A toy robot's helmet needs a see-through red visor over its two eye lamps; 200,000 a year. Measured from the window's lower edge, the mid-plane and the helmet's parting plane, the window is 24.4 mm high and about 34 mm wide, with a chin notch 4 mm high in the middle of its lower edge. The helmet's wall is 1.6 mm thick and curved, its outside 22 to 25 mm ahead of the parting plane at the middle. A flat face plate, 9.6 mm ahead of that plane, closes the space behind and carries 3 mm lamps 14.2 mm up and 9.5 mm to each side. The visor must stay in when the 0.5 kg toy falls 850 mm on its face, and a child must not be able to pull it out.

The visor has to be clear, tough and impossible to pull out, so I mould it in red polycarbonate, in a polished mould. It is one curved piece in two steps. The pane fills the window, 2.4 mm thick, and ends 0.5 mm below the helmet's surface, so the helmet's edge takes a scrape first. Behind it a flange 1.2 mm thick follows the inside of the helmet and reaches at least 1.5 mm past the window at top and bottom.

The flange runs back to the face plate, 9.6 mm ahead of the parting plane. Helmet and plate hold it between them, with 0.1 mm of room at the helmet's wall, and no screw or glue is needed. A blow on the pane goes through the flange's rear edge into the plate. The pane's rim has 0.6 degrees of draft and stands about half a millimetre clear at top and bottom. The hidden flange also has room for the gate, away from the view.

The model, in build123d:

```python
"""Visor. x = 0 is the mid-plane and y = 0 the helmet's parting plane, with the front toward -y.
z counts up from the floor under the robot: the window's lower edge is at z = 207.8."""

import math
from functools import cache
from build123d import *

FRONT = -1
WALL = 1.6
DRAFT = 0.8
FINE_DRAFT = 0.6
HELMET = [(198, -18, 18, 22.5, 19, 2.3), (204, -19.8, 19.8, 25, 21.5, 2.3), (209, -20.4, 20.4, 24.8, 23.5, 2.4), (220, -21, 21, 23.4, 25.5, 2.5),
          (232, -20.4, 20.4, 22.4, 25, 2.5), (238, -18.4, 18.4, 20.4, 22.5, 2.4), (243, -14.4, 14.4, 15.5, 17.5, 2.3), (247.5, -7.5, 7.5, 7, 8.5, 2.1)]
VISOR = [(0, 232.4), (12.5, 232.2, 8), (17.8, 230, 2), (17.6, 216, 14), (15.2, 208.6, 4), (7.8, 207.8, 0.8), (5, 211.8, 0.8), (0, 211.8)]
FACE_Y = -9.6


def flat(u, v, h):
    return Vector(u, v, h)


def facing(side):
    """Sketch in x and z; h runs from the seam toward the front or the back."""
    return lambda u, v, h: Vector(u, side * h, v)


def outline(points, h=0, at=flat):
    """A closed wire through corners (u, v) or (u, v, radius)."""
    corners = []
    for before, here, after in zip(points[-1:] + points[:-1], points, points[1:] + points[:1]):
        a, b, c = (at(p[0], p[1], h) for p in (before, here, after))
        if len(here) < 3 or not here[2]:
            corners.append((b, None, b))
            continue
        back, on = (a - b).normalized(), (c - b).normalized()
        half = math.radians(back.get_angle(on)) / 2
        run = min(here[2] / math.tan(half), 0.48 * (a - b).length, 0.48 * (c - b).length)
        crest = b + (back + on).normalized() * (run * (1 - math.sin(half)) / math.cos(half))
        corners.append((b + back * run, crest, b + on * run))
    edges = []
    for (start, crest, end), following in zip(corners, corners[1:] + corners[:1]):
        if crest is not None:
            edges.append(Edge.make_three_point_arc(start, crest, end))
        edges.append(Edge.make_line(end, following[0]))
    return Wire(edges)


def inward(points):
    """The inward normal of each side of an outline."""
    sides = list(zip(points, points[1:] + points[:1]))
    way = math.copysign(1, sum(a[0] * b[1] - b[0] * a[1] for a, b in sides))
    return [Vector(a[1] - b[1], b[0] - a[0]).normalized() * way for a, b in sides]


def inset(points, by):
    """The outline with its sides moved in, all by one amount or each by its own."""
    by = by if isinstance(by, list) else [by] * len(points)
    normals, moved = inward(points), []
    for k, p in enumerate(points):
        m, n, d, e = normals[k - 1], normals[k], by[k - 1], by[k]
        turn = m.X * n.Y - m.Y * n.X
        step = Vector(d * n.Y - e * m.Y, e * m.X - d * n.X) / turn if abs(turn) > 0.3 else (m + n).normalized() * (d + e) / 2
        convex = Vector(points[k - 1][0] - p[0], points[k - 1][1] - p[1]).dot(n) > 0
        radius = max(p[2] - (d + e) / 2 * (1 if convex else -1), 0.3) if len(p) > 2 and p[2] else 0
        moved.append((p[0] + step.X, p[1] + step.Y, radius))
    return moved


def both(points):
    """A whole outline from its half at positive u."""
    return points + [(-p[0], *p[1:]) for p in points[::-1] if p[0]]


def oblong(u0, u1, v0, v1, radius=0):
    return [(u0, v0, radius), (u1, v0, radius), (u1, v1, radius), (u0, v1, radius)]


def eased(rows, count):
    """Rows of numbers at even steps, on curves that pass through the given rows and never overshoot."""
    steps = [math.hypot(b[0] - a[0], max(abs(v - u) for u, v in zip(a[1:], b[1:]))) for a, b in zip(rows, rows[1:])]
    rates = [[(v - u) / h for u, v in zip(a, b)] for a, b, h in zip(rows, rows[1:], steps)]
    slopes = [rates[0], *([2 * p * q / (p + q) if p * q > 0 else 0 for p, q in zip(a, b)] for a, b in zip(rates, rates[1:])), rates[-1]]
    out = []
    for i in range(count):
        s, k = i * sum(steps) / (count - 1), 0
        while k < len(steps) - 1 and s > steps[k]:
            s, k = s - steps[k], k + 1
        t, h = s / steps[k], steps[k]
        out.append([(1 + 2 * t) * (1 - t) ** 2 * a + t * (1 - t) ** 2 * h * p + t * t * (3 - 2 * t) * b + t * t * (t - 1) * h * q
                    for a, b, p, q in zip(rows[k], rows[k + 1], slopes[k], slopes[k + 1])])
    return out


def pad(points, h0, h1, at, draft=DRAFT, true_at=None):
    """A drafted extrusion that narrows from h0 to h1, and has the outline's size at true_at (h0, if left out)."""
    slope, true_at = math.tan(math.radians(draft)) * math.copysign(1, h1 - h0), h0 if true_at is None else true_at
    if not draft:
        return Solid.extrude(Face(outline(points, h0, at)), at(0, 0, h1) - at(0, 0, h0))
    return Solid.make_loft([outline(inset(points, slope * (h - true_at)), h, at) for h in (h0, h1)], ruled=True)


def column(rows, side, wall=0, count=14):
    """A flowing half body through rows (z, x0, x1, front depth, back depth, fullness), or the room inside it."""
    rows = eased([(*r[:3], r[3 if side == FRONT else 4] + 1, r[5]) for r in rows], count)
    wires = []
    for k, (z, x0, x1, depth, power) in enumerate(rows):
        a, b = rows[max(k - 1, 0)], rows[min(k + 1, count - 1)]
        steep = [math.hypot(1, (b[i] - a[i]) / (b[0] - a[0])) for i in (1, 2, 3)]
        x0, x1, depth = x0 + wall * steep[0], x1 - wall * steep[1], depth - wall * steep[2]
        half, lean, points = (x1 - x0) / 2, 0.02 * depth, []
        for step in range(13):
            c, s = math.cos(step * math.pi / 12), abs(math.sin(step * math.pi / 12))
            r = (abs(c) ** power + s ** power) ** (-1 / power)
            points.append(Vector(x0 + half + (half - lean * r * s) * r * c, side * (depth * r * s - 1), z))
        wires.append(Wire([Edge.make_spline(points, parameters=list(range(13))), Edge.make_line(points[-1], points[0])]))
    return Solid.make_loft(wires)


@cache
def helmet_dome(side, wall=0):
    return column(HELMET, side, wall, 16)


def visor_outline(shift):
    return both([(p[0] + shift * (p[0] > 14), *p[1:]) for p in VISOR[1:-1]])


at = facing(FRONT)
with BuildPart() as visor:
    add(helmet_dome(FRONT, WALL + 0.1) & pad(oblong(-25, 25, 206, 234.3), -FACE_Y, 40, at))  # flange behind the window
    add(helmet_dome(FRONT, 0.5) & pad(inset(visor_outline(-1.5), 0.25), 11, 40, at, FINE_DRAFT))
    add(helmet_dome(FRONT, 2.9), mode=Mode.SUBTRACT)

result = visor.part
```
